Two circuit boards stand upright behind a mast on a small remote-driven tank. They need cover against hands and knocks, while staying visible and cool. Heights count from the mast's foot, x forward from the hull's middle.

- Mast: 60 mm wide, back face at x = -39.8, side posts forward to x = -33.5. Pilot holes of 2.3 mm enter its sides at x = -36.7, heights 34 and 87.
- Boards: heights 23 to 93, half-width 28.2 mm, rear face at x = -57.5; plugs and their wires reach back to about x = -73.
- Wires enter from below. A USB plug rises out of the top.
- A 16 g USB coupling is taped on top, at height 95.
- It slides on from behind after the boards are wired, and comes off with a screwdriver.
- 20 a year.

Cover with a clear view means bars, not walls. Five hoops, 6 mm high at 19 mm pitch, leave 13 mm gaps and span heights 13 to 95. Top and bottom stay open for plug and wires.

The sides stand at 30.1 mm, which clears the boards by nearly 2 mm but the mast by only 0.1 mm a side, so a print may need easing before it slides on. The back bars' inner face is at x = -74.4, behind the wires. Behind the boards the sides taper inward.

Two legs join the hoops beside the mast and take two screws each. Two upright bars tie them at the back.

PETG is filament-printed standing on those back bars. The legs then come last, across the gaps, so each hoop spreads into them with 45-degree gussets of 6.5 mm. Neighbouring gussets meet in the middle of the 13 mm gap, and no support is needed.

The part in build123d (millimetres):

```python
"""Cage. Five hoops round the upright boards, on two legs that screw to the mast.
z = 0 is the underside of the lowest hoop, 13 mm above the mast's foot; CAGE_SCREW_Z counts from the floor, 75 mm below that foot."""

from build123d import *

FRAME_Z = 43
PLATE_T = 4
HULL_H = 25
HULL_Z = FRAME_Z + PLATE_T
DECK_Z = HULL_Z + HULL_H
CARRIER_T = 3
MAST_Z = DECK_Z + CARRIER_T
MAST_X = -39.8
MAST_POST_T = 6.3
MAST_Y = 30
MAST_H = 95
CAGE_BACK_X, CAGE_KNEE_X, CAGE_BACK_Y, CAGE_SIDE_T, CAGE_BACK_T = -78.4, -58, 28.3, 3.2, 4
HOOPS, HOOP_PITCH, HOOP_H, CAGE_POST_Y, CAGE_POST_W = 5, 19, 6, 11, 4
CAGE_H = (HOOPS - 1) * HOOP_PITCH + HOOP_H
CAGE_Z = MAST_Z + MAST_H - CAGE_H
CAGE_SCREW_X, CAGE_SCREW_Z = MAST_X + MAST_POST_T / 2, (109, 162)
BASE = (Align.CENTER, Align.CENTER, Align.MIN)
CUT = Mode.SUBTRACT


def block(xs, ys, zs, mode=Mode.ADD):
    """A box between two x, two y and two z."""
    with Locations((sum(xs) / 2, sum(ys) / 2, sum(zs) / 2)):
        Box(*(abs(b - a) for a, b in (xs, ys, zs)), mode=mode)


def rod(d, start, way, length, mode=Mode.ADD):
    """A cylinder from a point along a direction."""
    with Locations(Plane(start, z_dir=way)):
        Cylinder(d / 2, length, align=BASE, mode=mode)


def outline(points, plane=Plane.XY):
    """A polygon on a plane."""
    return plane * Face(Wire.make_polygon([(u, v, 0) for u, v in points]))


def prism(points, z0, z1, mode=Mode.ADD):
    """A polygon in plan, raised from z0 to z1."""
    extrude(outline(points, Plane.XY.offset(z0)), z1 - z0, dir=(0, 0, 1), mode=mode)


def web(points, y0, y1, mode=Mode.ADD):
    """A polygon in (x, z), carried from y0 to y1."""
    extrude(outline(points, Plane.XZ.offset(-min(y0, y1))), abs(y1 - y0), dir=(0, 1, 0), mode=mode)


front, inside, outside = MAST_X + MAST_POST_T, MAST_Y + 0.1, MAST_Y + 0.1 + CAGE_SIDE_T
back, leg, gusset = CAGE_BACK_X + CAGE_BACK_T, MAST_X - 1, (HOOP_PITCH - HOOP_H) / 2
hoop = [(front, inside), (front, outside), (CAGE_KNEE_X, outside), (CAGE_BACK_X, CAGE_BACK_Y), (CAGE_BACK_X, 0), (back, 0),
        (back, CAGE_BACK_Y - 2.3), (CAGE_KNEE_X + 0.4, inside)]
with BuildPart() as cage:
    for k in range(HOOPS):
        prism(hoop, k * HOOP_PITCH, k * HOOP_PITCH + HOOP_H)
    block((leg, front), (inside, outside), (0, CAGE_H))
    for k in range(HOOPS):
        low, high = max(k * HOOP_PITCH - gusset, 0), min(k * HOOP_PITCH + HOOP_H + gusset, CAGE_H)
        web([(leg, low), (leg, high), (leg - gusset, k * HOOP_PITCH + HOOP_H), (leg - gusset, k * HOOP_PITCH)], inside, outside)
    block((CAGE_BACK_X, back), (CAGE_POST_Y - CAGE_POST_W / 2, CAGE_POST_Y + CAGE_POST_W / 2), (0, CAGE_H))
    for z in CAGE_SCREW_Z:
        rod(3.2, (CAGE_SCREW_X, inside, z - CAGE_Z), (0, 1, 0), CAGE_SIDE_T, CUT)
    mirror(about=Plane.XZ)

result = cage.part
```
